Idling on a fixed 1.20 mm steel pin, this gear takes a servo motor's motion at about 5,000 rpm and passes on 4.2 N mm at stall, greased, in air that may be damp. Heights count from the gearbox floor: a rest 3.0 mm across ends at 0.20 mm, and the next gear on the pin begins at 2.45 mm. The driver, 5.6 mm away, has 9 teeth of module 0.2, 2.32 mm over the tips and 0.39 mm thick at the pitch circle, from 0.2 to 2.1 mm; the driven wheel, 6.0 mm away on the other side, has 48 teeth of module 0.2, 9.88 mm over the tips and 0.22 mm thick, from 1.15 to 2.25 mm, above a 2.0 mm collar on its axis, all at 25°, for 1,000,000 servos a year with one gear each.

The gear must step down from one neighbour and drive the other, so it is one nylon moulding with a 47-tooth wheel under a 12-tooth pinion. Loads are light: 4.2/1.2 = 3.5 N at the pinion.

The wheel's teeth are short, 9.64 mm over the tips, because the collar on the next axis leaves a radius of only 5.0 mm. The gap is 0.18 mm. A 0.7 mm face is enough here and leaves height for the pinion. Backlash is 0.05 mm in both meshes, since nylon swells in damp air.

The gear is 2.15 mm high, with 0.05 mm of float at each end, and its bore has 0.05 mm of play. The pinion ends in a plain 1.9 mm hub, so that no tooth ends rub on the gear above. The gate sits in a 0.2 mm deep well under the wheel, outside the 3.0 mm rest, where its stub touches nothing.

The model, in CadQuery:

```python
"""First gear. Its underside is at z = 0, which lies 0.25 mm over the gearbox floor."""

from math import acos, cos, degrees, pi, radians, sin, tan
import cadquery as cq

LEAD_IN = 0.15  # at the mouths of small bores
STAGE_1 = (0.2, 9, 47, 0.05, 0.5, 1.3, 0.6)
STAGE_2 = (0.2, 12, 48, 0.05, 0.35, 1.25, 0.7)
PRESSURE_ANGLE, TIP_GAP = 25, 0.05  # contact ratios over 1.2, and still over 1 with every play taken up
TOOTH_FOOT = 0.4  # modules, height of the round root
PLAY = 0.05
FLOAT = 0.05
PIN_D = 1.2
FIRST_FACE = 0.7
SECOND_FACE = 1.1
WHEEL_GAP = 0.2
NOSE_D, NOSE_H = 1.9, 0.1  # plain thrust hub on each compound gear's pinion
WELL_R, WELL_D, WELL_DEPTH = 2.3, 1.5, 0.2  # sinks the gate's stub under a wheel, outside its thrust face
FIRST_Z = 0.25
SECOND_Z = FIRST_Z + FIRST_FACE + WHEEL_GAP
THIRD_Z = SECOND_Z + SECOND_FACE + WHEEL_GAP


def polar(radius, angle):
    return radius * cos(radians(angle)), radius * sin(radians(angle))


def involute_gear(module, teeth, backlash, stoutness, addendum, mate_addendum, phase=0):
    """Outline of a spur gear with fully round roots; a tooth stands on +x, turned by phase pitches."""
    pitch_r, alpha = module * teeth / 2, radians(PRESSURE_ANGLE)
    base_r = pitch_r * cos(alpha)
    tip_r, root_r = pitch_r + module * addendum, pitch_r - module * mate_addendum - TIP_GAP
    foot_r = max(base_r, root_r + TOOTH_FOOT * module)
    thickness = module * (pi / 2 + stoutness) - backlash / 2

    def half(radius):
        roll = acos(min(1, base_r / radius))
        return degrees(thickness / 2 / pitch_r + tan(alpha) - alpha - tan(roll) + roll)

    radii = [foot_r + (tip_r - foot_r) * (k / 4) ** 1.5 for k in range(5)]
    step = 360 / teeth
    outline = cq.Workplane("XY").moveTo(*polar(foot_r, phase * step - half(foot_r)))
    for k in range(teeth):
        middle = (k + phase) * step
        outline = (
            outline
            .spline([polar(r, middle - half(r)) for r in radii[1:]], includeCurrent=True)
            .threePointArc(polar(tip_r, middle), polar(tip_r, middle + half(tip_r)))
            .spline([polar(r, middle + half(r)) for r in radii[-2::-1]], includeCurrent=True)
            .threePointArc(polar(root_r, middle + step / 2), polar(foot_r, middle + step - half(foot_r)))
        )
    return outline.close()


def wheel(stage):
    module, _, teeth, backlash, stoutness, pinion_addendum, wheel_addendum = stage
    return involute_gear(module, teeth, backlash, -stoutness, wheel_addendum, pinion_addendum)


def pinion(stage):
    """Phased to mesh with its wheel: even pinions turn a gap toward it."""
    module, teeth, _, backlash, stoutness, pinion_addendum, wheel_addendum = stage
    return involute_gear(module, teeth, backlash, stoutness, pinion_addendum, wheel_addendum, 0 if teeth % 2 else 0.5)


driven = STAGE_1
driving = STAGE_2
face = FIRST_FACE
height = THIRD_Z - FLOAT - FIRST_Z
axle = PIN_D

well = cq.Workplane("XY").center(WELL_R, 0).circle(WELL_D / 2).extrude(WELL_DEPTH)

result = (
    wheel(driven).extrude(face)
    .union(pinion(driving).extrude(height - NOSE_H - face).translate((0, 0, face)))
    .union(cq.Workplane("XY").circle(NOSE_D / 2).extrude(height))
    .cut(cq.Workplane("XY").circle((axle + PLAY) / 2).extrude(height))
    .faces("<Z").edges(cq.selectors.NearestToPointSelector((0, 0, 0))).chamfer(LEAD_IN)
    .cut(well)
)
```
